A robot's white sheet-steel shell needs a top face on its left, between the outer wall and a removable console cover. With x forward, y left from the middle and z from the floor, the wall's outside runs at y = 325 from x = 35 to 222, then straight to (285, 170), with a 30 mm corner radius at each end of that chamfer. Its top edge lies at z = 284 as far as y = 215, and falls outward at 8° beyond. The cover reaches out to y = 170, rests at z = 286, and is held by M4 screws at (70, 162) and (255, 162), put in from above with no access below. The face carries the cover and a leaning hand. The shop makes 300 a year.

The wall's edge and the cover's seat are 2 mm apart, so the sheet is 2 mm thick. DC01 bends and welds cleanly and takes a white powder coat. The blank is laser-cut and gets one shallow bend of 8° at y = 215, to lie on the wall's sloping edge. Its outside follows the wall's outer face, so the corner weld can be ground smooth.

The inner edge lies at y = 150. The console cover therefore overlaps it by 20 mm and hides it, and the screw holes' centres lie 12 mm from the edge.

A thread cut in 2 mm of sheet would hold barely three turns of M4. The two holes are therefore 5.4 mm, for clinch nuts pressed in from below, and the cover can come off many times without a spanner underneath.

The part in build123d (millimetres):

```python
"""Left shoulder."""

import math
from functools import cache
from build123d import *

SIDES = (-1, 1)
HEAD_HALF, FRONT_X, FRONT_HALF, CORNER_X, CORNER_R = 325, 285, 170, 222, 30
SHELL_T = 2
SHELL_BACK = 35
SHELL_TOP = 286
SHOULDER_IN, SHOULDER_KNEE, SHOULDER_FALL = 150, 215, 8  # the shoulders fall outward from the knee, degrees
CHAMFER_ANGLE = math.degrees(math.atan2(FRONT_X - CORNER_X, HEAD_HALF - FRONT_HALF))
INSERT_SCREWS = [(x, e * 162) for x in (70, 255) for e in SIDES]
CLINCH_HOLE = 5.4


def symmetric(points):
    """Half an outline, completed about the x axis."""
    return [*points, *[(x, -y) for x, y in reversed(points)]]


def bent_strip(corners, t, r, plane=Plane.XY):
    """Section of bent sheet: its one face runs through the corners, the metal lies to the left of it."""
    points = [Vector(p) for p in corners]
    ways = [(b - a).normalized() for a, b in zip(points, points[1:])]
    lefts = [Vector(-w.Y, w.X) for w in ways]
    mitres = [lefts[0], *[(a + b) / (1 + a.dot(b)) for a, b in zip(lefts, lefts[1:])], lefts[-1]]
    others = [p + m * t for p, m in zip(points, mitres)]
    with BuildSketch(plane) as sketch:
        Polygon(*points, *reversed(others), align=None)
        for k in range(1, len(points) - 1):
            inner, outer = (others[k], points[k]) if ways[k - 1].cross(ways[k]).Z > 0 else (points[k], others[k])
            fillet(sketch.vertices().sort_by_distance(outer)[0], r + t)
            fillet(sketch.vertices().sort_by_distance(inner)[0], r)
    return sketch.sketch


def rod(d, z0, z1, points=((0, 0),), plane=Plane.XY, mode=Mode.ADD):
    with Locations(plane), Locations(*[(x, y, (z0 + z1) / 2) for x, y in points]):
        Cylinder(d / 2, abs(z1 - z0), mode=mode)


def bore(d, z0, z1, points=((0, 0),), plane=Plane.XY):
    rod(d, z0, z1, points, plane, Mode.SUBTRACT)


def head_corners(inset, back):
    """The head's outline in plan, so far inside the shell's face, from the right rear to the left rear."""
    side = (CORNER_X - inset * math.tan(math.radians(45 - CHAMFER_ANGLE / 2)), inset - HEAD_HALF)
    front = (FRONT_X - inset, inset * math.tan(math.radians(CHAMFER_ANGLE / 2)) - FRONT_HALF)
    return symmetric([(back, inset - HEAD_HALF), side, front])


def head_plan(inset, back):
    with BuildSketch() as plan:
        Polygon(*head_corners(inset, back), align=None)
        fillet([v for v in plan.vertices() if v.X > back + 1], CORNER_R - inset)
    return plan.sketch


def roof(drop, half=HEAD_HALF + 5):
    """Corners in y and z of the line that lies so far under the shoulders' top face."""
    knee = (SHOULDER_KNEE - drop * math.tan(math.radians(SHOULDER_FALL / 2)), SHELL_TOP - drop)
    end = (half, knee[1] - (half - knee[0]) * math.tan(math.radians(SHOULDER_FALL)))
    return [end, knee, (-knee[0], knee[1]), (-end[0], end[1])]


@cache
def make_left_shoulder():
    with BuildPart() as shoulder:
        extrude(bent_strip([*roof(0)[:2], (SHOULDER_IN, SHELL_TOP)], SHELL_T, SHELL_T, Plane.YZ), FRONT_X, dir=(1, 0, 0))
        extrude(head_plan(0, SHELL_BACK), SHELL_TOP, dir=(0, 0, 1), mode=Mode.INTERSECT)
        bore(CLINCH_HOLE, 0, SHELL_TOP, INSERT_SCREWS)  # for M4 clinch nuts
    return shoulder.part


result = make_left_shoulder()
```
